Two thin stays brace the pedal box of a miniature piano against the floor of its case, which makes 120 a year.

Each stay's lower end sits in a blind bore, 2.4 mm across and 3 mm deep, in the pedal box. The upper end sits in a through bore of the same diameter in the case's floor, on the same axis, 21° off vertical. Measured along that axis from the bottom of the lower bore, the upper one begins at 56 mm and ends at about 63 mm. The assembler reaches it from inside the case, before the case is filled; its top end is hidden afterwards.

Between the bores 53 mm is exposed, and a finger may push across the middle with 10 N. It must spring back.

Springing back decides the material. With ends free to turn, the worst case, 10 N at mid-span gives 10 × 53/4 = 133 N·mm, or 169 MPa in a 2 mm round. Printing resin would snap long before that, while drawn brass wire yields above 300 MPa.

So the stay is a piece of 2 mm brass wire, sawn to 63 mm. Because both bores share an axis, it stays straight and needs no bending jig. It slides down through the floor into the pedal box and is glued where it lies, and the long upper bore forgives a small error in length. Tumbling breaks the sawn edges, so that the ends enter the bores easily.

The part in CadQuery (millimetres):

```python
"""Backstay. A straight length of wire."""

import cadquery as cq

STAY_D = 2
STAY_L = 63

result = cq.Workplane("XY").circle(STAY_D / 2).extrude(STAY_L)
```
